On the left flank of a toy frog, a cover closes the channel of a sliding rack and carries the hip. Take the eye axis as origin, x toward the rump, y up, z outward from the middle plane. The rack leans 16.5° forward, lies 17.1 to 24 mm behind the eye axis measured across it, and has its outer face at z 21.8. Guide rails on the flank, 1.4 mm wide, stand 0.2 mm off its sides and rise to z 18.8. The curved flank offers a 3 mm peg at (49, −28), from a 4 mm shoulder at z 18.2 up to z 21.8, and seats at z 18.2 for 2.2 mm screws driven from inside at (49, −41) and (22, −38). In the belly, below y −46.1, the battery door's opening reaches out to z 10.8 between x 3.4 and 52.7, and the cover must keep clear of it. A thigh link, 2 mm thick with a 5 mm bore, turns at (28.7, −50.1) with its inner face at z 29, and is kept on by a 2.9 × 9.5 mm tapping screw from outside. A shin 8.4 mm wide, between z 26.8 and 28.8, must be stopped when its centre line comes within 7.7 mm of the hip. Loads are those of a child's hand; 60,000 a year.

One moulding can do all four jobs: close the channel, carry the hip, stop the shin and look like a haunch. It is a bulged ABS shell, 1.6 mm thick, rising to z 27.3. Its rim follows the flank 0.15 mm off, measured along z; where the flank turns steeply under to the belly, the seam narrows to about half that. There the rim is also trimmed, 0.3 mm clear of the battery door's opening.

Inside, a narrow rib faces the rack with 0.2 mm of play and keeps it in its lane without much rubbing surface. Two screw bosses stand on the flank's seats and carry the cover. A tube takes the peg and only locates: its mouth opens to 3.8 mm over the 4 mm shoulder, so just 0.1 mm of its wall lands there. As the screws come from inside, none shows.

The hip journal is 4.8 mm across and 2.4 mm long, so its screw leaves the link 0.4 mm of end play. The 7 mm boss below it is the shin's stop: 3.5 mm of boss and 4.2 mm of half shin make the 7.7 mm. The screw's hole is wider in the thin journal, and the thread holds in the boss behind it.

The part in CadQuery (millimetres):

```python
"""Left thigh cover."""

import math
import cadquery as cq

FINE_DRAFT = 0.6
SHUT_OFF = 3
PLAY = 0.2  # running clearance of moulded pieces
FIT = 0.1  # a side, between moulded pieces that locate each other
LEAD_IN = 0.3
SCREW_PILOT = 2.3
SCREW_RELIEF = 2.8
SMALL_PILOT = 1.75
SMALL_BOSS = 4.6
LEAN = 16.5
ANKLE_BACK = 21
HIP = (28.7, -50.1)
WALL = 1.6
OUTLINE = [
    (-51, -2.5, 32, 16), (-49.5, 2.5, 30, 16), (-46, 7.4, 27, 15.5), (-39.5, 11.4, 21, 14.5), (-32, 14.3, 16, 13.3), (-25.5, 16.6, 12, 12.3),  # snout
    (-20, 19, 9, 11.8), (-14, 22.3, 7, 12), (-7, 25.4, 6, 13), (0.5, 26.7, 5.5, 13.5), (7.5, 25.9, 5.5, 13.5), (14, 23.6, 6, 13.3),  # brow
    (20, 20.6, 7, 13), (26, 18.4, 9, 13), (33, 16.7, 11, 13), (40, 15, 12, 13), (46.3, 12.2, 12, 12.8), (49.7, 8, 12, 12.7),  # hump
    (50.8, 2, 12, 12.7), (51.2, -4, 13, 12.9), (53, -8.3, 15, 13.2), (57.2, -12.1, 21, 13.4), (61.6, -16.8, 26, 13.8), (65.2, -22.6, 26, 14.5),  # back
    (67.7, -29, 21, 15.2), (69, -36, 19, 15.2), (67, -42.8, 17, 15.2), (62, -48.7, 13, 15.3), (55, -53.6, 10, 15.5), (46, -56.6, 9, 15.6),  # rump
    (36, -57.3, 9, 15.6), (25, -56.4, 9, 15.6), (14, -54.7, 10, 15.8), (3, -52.4, 11, 16), (-7, -49.2, 14, 16.2), (-16, -44.6, 18, 16.3),  # belly
    (-24, -39, 21, 16.3), (-30, -32, 20, 16.3), (-34.6, -24.2, 19, 16.3), (-39.3, -18.3, 21, 16.3), (-44.8, -13.4, 25, 16.2), (-49.4, -8.2, 30, 16),  # throat
]
SOCKET_Z = 12.3
SOCKET = [(17, SOCKET_Z), (18.3, 12.35), (19.5, 12.7), (20.6, 13.5), (21.5, 14.5), (22.4, 15.3)]  # radius, half width
BROW_R, BROW_Z, BROW_FADE = 23.3, 15.6, 4.5
HAUNCH = [(63, -35), (61.5, -27), (56, -20.7), (47, -17), (36, -15.8), (25, -17.2), (16, -22), (10.5, -29.5), (8.7, -38), (11.3, -46.5), (18, -52.5), (28, -55.3), (39, -55.8), (49, -53.8), (57, -49.3), (61.6, -42.8)]
HAUNCH_MID, HAUNCH_Z, HAUNCH_FULL, SEAM = (36, -36), 27.3, 4.5, 0.15
COVER_SCREWS, COVER_PEG = [(49, -41), (22, -38)], (49, -28)  # the screws go in from inside the shell
COVER_SEAT = 18.2
COVER_PEG_D = 3
COVER_TUBE = 5.2
GUIDE_Z = 18.8
RACK_FRONT, RACK_BACK, RACK_W, RACK_Z = 17.1, 24, 5.5, 19.05
LANE_TOP = RACK_Z + RACK_W / 2 + PLAY
LINK_T = 2
PIVOT_D = 4.8
PIVOT_SEAT = 31.2
THIGH_Z = PIVOT_SEAT - PLAY - LINK_T
HIP_BOSS = 7
CELL_Y = -40.6
BAY_Z = 10.8
BAY_H = 10.8
BAY_LOW = CELL_Y - BAY_H / 2
DOOR = [(2.8, 0), (3.4, BAY_Z), (52.7, BAY_Z), (60.5, 3.8), (60.8, 0)]  # X, Z


def tan(degrees):
    return math.tan(math.radians(degrees))


def post(at, d, z0, z1, draft=FINE_DRAFT):
    """A round post or hole, d across at z0; it narrows toward z1, or widens if the draft is negative."""
    high = abs(z1 - z0)
    way = cq.Vector(0, 0, math.copysign(1, z1 - z0))
    cone = cq.Solid.makeCone(d / 2, d / 2 - high * tan(draft), high, cq.Vector(at[0], at[1], z0), way)
    return cq.Workplane(obj=cone)


def bore(at, d, mouth, floor, draft=FINE_DRAFT):
    """A hole with a lead-in at its mouth."""
    neck = mouth + math.copysign(LEAD_IN, floor - mouth)
    return post(at, d, neck, floor, draft).union(post(at, d, neck, mouth, -45))


def pilot(at, d, mouth, floor):
    """A cored hole, d across at half its depth."""
    return bore(at, d + abs(floor - mouth) * tan(FINE_DRAFT), mouth, floor)


def pivot_pilot(at, mouth, root, floor):
    """The hole for a pivot's screw: the thread barely marks the thin journal, and holds in the boss behind it."""
    return post(at, SCREW_RELIEF, mouth, root).union(post(at, SCREW_PILOT + 0.05, root, floor))


def pad(x0, x1, y0, y1, z0, z1, draft=FINE_DRAFT):
    """A bar along the rack, true to size at z0; its long sides taper toward z1 as a post does."""
    lean = abs(z1 - z0) * tan(draft)
    return (
        cq.Workplane("XZ", origin=(0, y1, 0))
        .polyline([(x0, z0), (x1, z0), (x1 - lean, z1), (x0 + lean, z1)])
        .close()
        .extrude(y1 - y0)
        .rotate((0, 0, 0), (0, 0, 1), LEAN)
    )


def quarter(p, q):
    """A quarter of a superellipse, from its crown (0, 1) to its foot (1, 0)."""
    turns = [k * math.pi / 400 for k in range(1, 200)]
    return [(0, 1), *((math.sin(t) ** (2 / p), math.cos(t) ** (2 / q)) for t in turns), (1, 0)]


def spread(line, count, first=None):
    """Points along a polyline at even steps, or at steps that grow from the first one."""
    run = [0]
    for a, b in zip(line, line[1:]):
        run.append(run[-1] + (b - a).Length)
    even = count * first if first else run[-1]
    points, i = [], 0
    for k in range(count):
        ease = (1 - math.cos(0.75 * math.pi * k / count)) / (1 - math.cos(0.75 * math.pi))
        s = even * k / count + (run[-1] - even) * ease
        while run[i + 1] <= s:
            i += 1
        points.append(line[i] + (line[i + 1] - line[i]) * ((s - run[i]) / (run[i + 1] - run[i])))
    return points + [line[-1]]


def inset(outline, by):
    points = [cq.Vector(*row[:2]) for row in outline]
    ways = [((p - a).normalized() + (b - p).normalized()).normalized() for a, p, b in zip(points[-1:] + points, points, points[1:] + points[:1])]
    side = math.copysign(1, sum(p.cross(w).z for p, w in zip(points, ways)))
    return [p + cq.Vector(-w.y, w.x) * (by * side) for p, w in zip(points, ways)]


def ring_loft(spokes):
    """A solid through the closed rings that join the spokes' points, from the foot to the crown."""
    rings = [
        cq.Edge.makeSpline(list(ring), periodic=True, parameters=[float(k) for k in range(len(ring) + 1)])
        for ring in zip(*spokes)
    ]
    return cq.Workplane(obj=cq.Solid.makeLoft([cq.Wire.assembleEdges([ring]) for ring in rings[::-1]]))


def flank():
    """Half of the body with its eye socket and brow."""
    spokes = []
    for x, y, edge, half in OUTLINE:
        rim = cq.Vector(x, y)
        run = rim.Length - BROW_R
        line = [cq.Vector(r, z) for r, z in SOCKET]
        for u, v in quarter(max(2, 2 * run / edge), max(2, 2 * half / edge)):
            z = v * (half + (BROW_Z - half) * math.exp(-((u * run / BROW_FADE) ** 2)))
            line.append(cq.Vector(BROW_R + u * (run - z * tan(2.5)), z))
        spokes.append([rim.normalized() * p.x + cq.Vector(0, 0, p.y) for p in spread(line, 24, first=1.05)])
    return ring_loft(spokes)


def haunch(wall=0):
    """The thigh's bulge, down to the middle plane; with a wall, the room inside."""
    mid, top, below = cq.Vector(*HAUNCH_MID), HAUNCH_Z - wall, 0.3 * wall
    line = [cq.Vector(20 * u * (1 - 0.025 * v), (top + below) * v - below) for u, v in quarter(2, HAUNCH_FULL) if u > 0.03]
    return ring_loft([[mid + (rim - mid) * (p.x / 20) + cq.Vector(0, 0, p.y) for p in spread(line, 18)] for rim in inset(HAUNCH, wall)])


def doorway(grow=0, top=BAY_LOW - 0.1):
    """The battery door's opening in the belly, on both sides of the middle plane."""
    plan = [(x + grow * (1 if x > 30 else -1), z + grow * bool(z)) for x, z in DOOR]
    corners = plan + [(x, -z) for x, z in plan[-2:0:-1]]
    return cq.Workplane("XZ", origin=(0, top, 0)).polyline(corners).close().extrude(20)


def rack_lane(bottom=5):
    """The rack's way through the thigh cover."""
    grow = PLAY + 0.05
    return pad(RACK_FRONT - grow, RACK_BACK + grow, -70, -15, LANE_TOP, bottom, -SHUT_OFF)  # the sides lean, as the mould shuts on them


def cover_seat():
    """The flank that the thigh cover's rim follows, a seam's width proud."""
    return flank().translate((0, 0, SEAM))


def make_left_thigh_cover():
    room = haunch(WALL)
    for at in COVER_SCREWS:
        room = room.cut(post(at, SMALL_BOSS, COVER_SEAT, HAUNCH_Z, -FINE_DRAFT).cut(pilot(at, SMALL_PILOT, COVER_SEAT, HAUNCH_Z)))
    room = (
        room.cut(post(COVER_PEG, COVER_TUBE, COVER_SEAT, HAUNCH_Z, -FINE_DRAFT).cut(bore(COVER_PEG, COVER_PEG_D + 2 * FIT, COVER_SEAT, HAUNCH_Z)))
        .cut(pad(ANKLE_BACK - 1.1, ANKLE_BACK + 0.1, -70, -15, LANE_TOP - 1, HAUNCH_Z, -FINE_DRAFT))  # faces the rack, with PLAY between them
        .cut(post(HIP, HIP_BOSS - 1, GUIDE_Z + 1, HAUNCH_Z, -FINE_DRAFT))
    )
    below = cq.Workplane("XY", origin=(0, 0, 1)).rect(300, 300).extrude(-20)
    return (
        haunch()
        .union(post(HIP, HIP_BOSS, THIGH_Z - PLAY, BROW_Z, -FINE_DRAFT).cut(haunch(WALL / 2)))
        .union(post(HIP, PIVOT_D, THIGH_Z - PLAY, PIVOT_SEAT))
        .cut(room)
        .cut(cover_seat())
        .cut(below)
        .cut(doorway(0.3))
        .cut(rack_lane())
        .cut(pivot_pilot(HIP, PIVOT_SEAT, THIGH_Z - PLAY, GUIDE_Z + 2.1))
    )


result = make_left_thigh_cover()
```
